The spit of a kebab robot is steadied at its tip by a part that the operator lifts by hand to take the spit out. Heights are from the top face of the fixed arm above the spit.

- It slides in an upright bush on that arm: bore 19 mm, 34 mm high. A wing screw clamps it 21 mm up.
- The spit's tip is a 10 mm pin that ends 54 mm below, with its last 10 mm tapered. A wider bar begins 109 mm below and must not touch.
- The spit turns slowly in it, and grows about 1 mm when hot.
- Side load at the tip: 50 N.
- Lifted, it must clear the tip by 60 mm. Let go, it must not fall through.
- Washed daily; 300 a year.

Everything here is round and must slide, so it is turned from stainless bar. The body is 18.9 mm, 0.1 mm less than the bush, and hangs to 84 mm below the arm's top. That takes in 30 mm of the spit's tip and stays 25 mm above the wider bar.

The bore is 10.5 mm, so the tip turns with 0.25 mm of play all round. It is 35 mm deep, which leaves 5 mm above the tip; the spit needs only 1 mm of that to grow. Above the bore the body is solid, and 50 N bends it with only about 6 MPa.

The top widens to 21 mm, which stops on the bush, and then flares to 30 mm for the fingers. From there it can be lifted the 90 mm that clears the tip by 60. The wing screw then still meets it 15 mm above its lower end, and holds it up.

The part in CadQuery (millimetres):

```python
"""Holder. z = 0 is its lower end, 84 mm below the arm's top face.
POST_TOP, TOP_ARM_Z, HOLDER_Z and BUSH_Z are heights above the floor; BUSH_Z is the arm's top face."""

import cadquery as cq

POST_TOP = 973
TOP_ARM_T = 8
TOP_ARM_Z = POST_TOP + TOP_ARM_T
HOLDER_D = 19
HOLDER_Z = 905

BUSH_Z = TOP_ARM_Z + TOP_ARM_T

top = BUSH_Z + 34 - HOLDER_Z
radius = (HOLDER_D - 0.1) / 2

result = (
    cq.Workplane("XZ")
    .polyline([
        (10.5 / 2, 0),
        (radius, 0),
        (radius, top),
        (21 / 2, top),
        (30 / 2, top + 14),
        (30 / 2, top + 17),
        (0, top + 17),
        (0, 35),
        (10.5 / 2, 35),
    ])
    .close()
    .revolve(360, (0, 0), (0, 1))
    .faces("<Z or >Z")
    .edges()
    .chamfer(0.6)
)
```
